Design the body of a 15 cm school ruler that also draws circles, 200,000 a year, within 200 x 35 mm. Take the pivot's axis at paper level as datum; the zero tick is in line with it, and the 1 mm scale runs to 150 mm along an edge 17.5 mm to one side.

The ruler turns on a 6.3 mm sleeve between an 8.5 mm collar, whose top is 1.6 mm above the paper, and an 8 mm head 3.8 mm above it. A pencil carriage slides along the line through the pivot, its centre going from 14 to 140.5 mm. Its flange fills 0.2 to 1.7 mm above the paper and is 15.8 mm wide over two 18 mm skids. The scale-side skid sits 1 mm further from the pivot than the carriage's centre, the other 1 mm nearer. A 9 mm square neck rises from the flange, and an 18 mm nut clamps down at 3.5 mm with up to 60 N. Forcing the nut open pushes the skids outward with 8 N each. The ruler must lie flat, and children will flex it.

Everything here can open up or down, so one straight-pull moulding in ABS makes slot, track, pivot hole and ticks together. ABS also stands the flexing.

The nut's clamping level sets the thickness at 3.5 mm. A 10 mm slot clears the neck. Rebates 1.7 mm deep and 16 mm over both take the flange with 0.2 mm of side play, and leave rails 1.8 mm thick. Each rebate is 144.5 mm long and shifted like its skid, so both skids meet their ends together at 14 and 140.5 mm.

The pivot hole is 6.5 mm, for 0.2 mm of play. A 9.5 mm recess sinks the collar and leaves 1.8 mm of ruler in the 2.2 mm between collar and head, so it turns freely.

On the scale side a 6 mm bevel falls to an edge of about 1 mm, which brings the ticks close to the paper. They are 0.3 mm wide and deep, and longer at each 5 and 10 mm. The slot's nearly square corners are the weak spot when the rails are forced apart.

The model, in FreeCAD:

```python
"""Ruler. The origin is on the pivot's axis, in line with the zero tick."""

import math

import FreeCAD as App
import Part
from FreeCAD import Vector

DRAFT = 1  # seats, pin holes and walls under 3 high may go without
ROOT_R = 0.3
RULER_L, RULER_W, RULER_T = 170, 29, 3.5
BEFORE_ZERO = 9
MIDDLE_X = RULER_L / 2 - BEFORE_ZERO
SCALE_Y = 17.5  # from the slot's centre line to the graduated edge
BEVEL_W, EDGE_T = 6, 1
CORNER_R, EDGE_R = 0.6, 0.4
SLOT_L, SLOT_W = 140, 10
TRACK_W, REBATE_W, REBATE_H = 16, 4, 1.7  # two rebates sink the slider and form its track
PIVOT_D = 6.5
RECESS_D = 9.5  # sinks the pivot's collar
SCALE_L = 150
TICK_W, TICK_DEPTH = 0.3, 0.3
TICK_L = {1: 3, 5: 3.7, 10: 5}  # millimetres, half centimetres, centimetres
SKID_L = 18
SKID_X = 1
RADIUS_MIN, RADIUS_MAX = 14, 140.5  # the skids meet the rebates' ends; the nut stays clear of the pivot's head
REBATE_L, REBATE_X = RADIUS_MAX - RADIUS_MIN + SKID_L, (RADIUS_MIN + RADIUS_MAX) / 2


def rounded_rect(centre, length, width, radius):
    dx, dy = length / 2 - radius, width / 2 - radius
    arcs = [
        Part.makeCircle(radius, centre + Vector(x, y, 0), Vector(0, 0, 1), angle, angle + 90)
        for x, y, angle in [(dx, dy, 0), (-dx, dy, 90), (-dx, -dy, 180), (dx, -dy, 270)]
    ]
    edges = []
    for arc, following in zip(arcs, arcs[1:] + arcs[:1]):
        edges += [arc, Part.makeLine(arc.Vertexes[-1].Point, following.Vertexes[0].Point)]
    return Part.Wire(edges)


def drafted_block(x, y, length, width, radius, height):
    """Rounded block that stands on the XY plane and narrows upwards."""
    inset = height * math.tan(math.radians(DRAFT))
    bottom = rounded_rect(Vector(x, y, 0), length, width, radius)
    top = rounded_rect(Vector(x, y, height), length - 2 * inset, width - 2 * inset, radius - inset)
    return Part.makeLoft([bottom, top], True, True)


def upper_edges(shape):
    """Edges that stay clear of the underside."""
    return [e for e in shape.Edges if e.BoundBox.ZMin > 0.1]


bevel_h = RULER_T - EDGE_T
bevel = Part.Face(
    Part.makePolygon(
        [
            Vector(-RULER_L, SCALE_Y - 2 * BEVEL_W, EDGE_T + 2 * bevel_h),
            Vector(-RULER_L, SCALE_Y + BEVEL_W, EDGE_T - bevel_h),
            Vector(-RULER_L, SCALE_Y + BEVEL_W, EDGE_T + 2 * bevel_h),
            Vector(-RULER_L, SCALE_Y - 2 * BEVEL_W, EDGE_T + 2 * bevel_h),
        ]
    )
).extrude(Vector(2 * RULER_L, 0, 0))
ruler = drafted_block(MIDDLE_X, SCALE_Y - RULER_W / 2, RULER_L, RULER_W, CORNER_R, RULER_T).cut(bevel)

# Slot
slot = drafted_block(MIDDLE_X, 0, SLOT_L, SLOT_W, ROOT_R, RULER_T)
ruler = ruler.cut(slot)

# Rounded upper edges, all but the bevel's crest
ruler = ruler.makeFillet(
    EDGE_R,
    [e for e in upper_edges(ruler) if abs(e.CenterOfMass.y - (SCALE_Y - BEVEL_W)) > 0.01],
)

# Rebates, which run on past the slot's ends; only the scale-side one starts level with the slot, near the pivot
rebate_y = (TRACK_W - REBATE_W) / 2
for x, y in [(REBATE_X + SKID_X, rebate_y), (REBATE_X - SKID_X, -rebate_y)]:
    rebate = drafted_block(x, y, REBATE_L, REBATE_W, CORNER_R, REBATE_H)
    ruler = ruler.cut(rebate.makeFillet(ROOT_R, upper_edges(rebate)))
ruler = ruler.removeSplitter()

# Pivot hole, recessed from below
pivot = Part.makeCylinder(PIVOT_D / 2, RULER_T).fuse(Part.makeCylinder(RECESS_D / 2, REBATE_H)).removeSplitter()
pivot = pivot.makeFillet(EDGE_R, [e for e in pivot.Edges if abs(e.CenterOfMass.z - REBATE_H) < 0.01])
ruler = ruler.cut(pivot)

# Ticks
slant_l = math.hypot(BEVEL_W, bevel_h)
ticks = []
for x in range(SCALE_L + 1):
    length = max(l for step, l in TICK_L.items() if x % step == 0)
    end_y = SCALE_Y - length * BEVEL_W / slant_l
    end_z = EDGE_T + length * bevel_h / slant_l
    left = x - TICK_W / 2
    profile = Part.makePolygon(
        [
            Vector(left, SCALE_Y, EDGE_T - TICK_DEPTH),
            Vector(left, SCALE_Y, RULER_T),
            Vector(left, end_y, RULER_T),
            Vector(left, end_y, end_z - TICK_DEPTH),
            Vector(left, SCALE_Y, EDGE_T - TICK_DEPTH),
        ]
    )
    ticks.append(Part.Face(profile).extrude(Vector(TICK_W, 0, 0)))

result = ruler.cut(ticks)
Part.show(result)
```
